A tilting head must come off its turntable from the front, without being opened, and go back to the same place. This part joins the two. Measure from the turning axis. The head's base is 88 mm wide in y and overhangs in x; its flat underside has M4 threads at (±31, ±14) mm and holes for 4 mm dowels at (±30, 0). The adapter below, 100 by 120 mm, has M5 threads at (±25, ±50) and dowel holes at the same (±30, 0). A 3.2 mm cable rises through its 40 mm centre bore and must leave sideways toward −x, −y. The tilt drive reacts with up to 45 N m about y. Sixty a year.

Screws that can be reached from the front have to lie outside the head's 88 mm width. So the foot is a plate 120 mm long, and its M5 heads sit in the open at y = ±50 mm, sunk 5.5 mm. The drive's 45 N m over their 50 mm spacing in x is 900 N, 450 N a screw.

The plate is milled from 6061-T6, 76 mm wide and 10 mm thick. Four M4 screws hold it to the head from below, with heads sunk so that the underside lies flat on the adapter. Two dowels 20 mm long, pressed right through, stand out 5 mm on both faces and locate head and adapter with the same pair of holes.

A groove 7 mm wide and 6 mm deep in the underside leads the cable from the centre out between the screws, leaving 4 mm of plate above it.

The part in FreeCAD (millimetres):

```python
"""Tilt foot."""

import FreeCAD as App
import Part
from FreeCAD import Vector

PZ = Vector(0, 0, 1)
NZ = Vector(0, 0, -1)
BOTH = (-1, 1)
CLEARANCE = {2.5: 2.9, 3: 3.4, 4: 4.5, 5: 5.5, 6: 6.6}
COUNTERBORE = {2.5: 5.2, 3: 6, 4: 8, 5: 9.5, 6: 11}
DOWEL_TIGHT = 0.03
GRID = 25  # the M5 screws lie one step out in x and two in y
DOWEL_D = 4


def four(a, b):
    return [(i * a, j * b) for i in BOTH for j in BOTH]


def at_z(z, points):
    return [Vector(x, y, z) for x, y in points]


def clear(size, depth, out, points, sunk):
    """Clearance holes for screws with sunk heads."""
    holes = []
    for p in points:
        holes.append(Part.makeCylinder(CLEARANCE[size] / 2, depth, p, out * -1))
        holes.append(Part.makeCylinder(COUNTERBORE[size] / 2, sunk + 3, p - out * sunk, out))
    return holes


def pressed(out, points, through):
    """Holes that hold dowels, through this thickness."""
    return [Part.makeCylinder((DOWEL_D - DOWEL_TIGHT) / 2, through, p, out * -1) for p in points]


R_GROOVE = 7
T_FOOT, T_FOOT_R = (76, 120, 10), 4
FOOT_GROOVE_END, FOOT_GROOVE_DEPTH = (-50, -42), 6  # way of the cable from the adapter's bore
T_FOOT_DOWEL_PATTERN = [(s * 30, 0) for s in BOTH]
T_FOOT_PATTERN = four(31, 14)
T_FOOT_BOLTS = clear(5, T_FOOT[2], PZ, at_z(T_FOOT[2], four(GRID, 2 * GRID)), 5.5)
T_FOOT_BASE = clear(4, T_FOOT[2], NZ, at_z(0, T_FOOT_PATTERN), 4.5)
T_FOOT_DOWELS = pressed(PZ, at_z(T_FOOT[2], T_FOOT_DOWEL_PATTERN), T_FOOT[2])


def plate(size, radius):
    box = Part.makeBox(*size, Vector(-size[0] / 2, -size[1] / 2, 0))
    corners = [e for e in box.Edges if abs(e.CenterOfMass.z - size[2] / 2) < 1e-6]
    return box.makeFillet(radius, corners)


def foot_groove():
    start, end = Vector(0, 0, 0), Vector(*FOOT_GROOVE_END, 0)
    along = Vector(end)
    along.normalize()
    along = along * (R_GROOVE / 2)
    side = Vector(-along.y, along.x, 0)
    wire = Part.Wire([
        Part.LineSegment(start + side, end + side).toShape(),
        Part.Arc(end + side, end + along, end - side).toShape(),
        Part.LineSegment(end - side, start - side).toShape(),
        Part.Arc(start - side, start - along, start + side).toShape(),
    ])
    return Part.Face(wire).extrude(PZ * FOOT_GROOVE_DEPTH)


def make_tilt_foot():
    part = plate(T_FOOT, T_FOOT_R)
    part = part.cut(foot_groove())
    part = part.cut(T_FOOT_BOLTS + T_FOOT_BASE + T_FOOT_DOWELS)
    return part.removeSplitter()


result = make_tilt_foot()
Part.show(result)
```
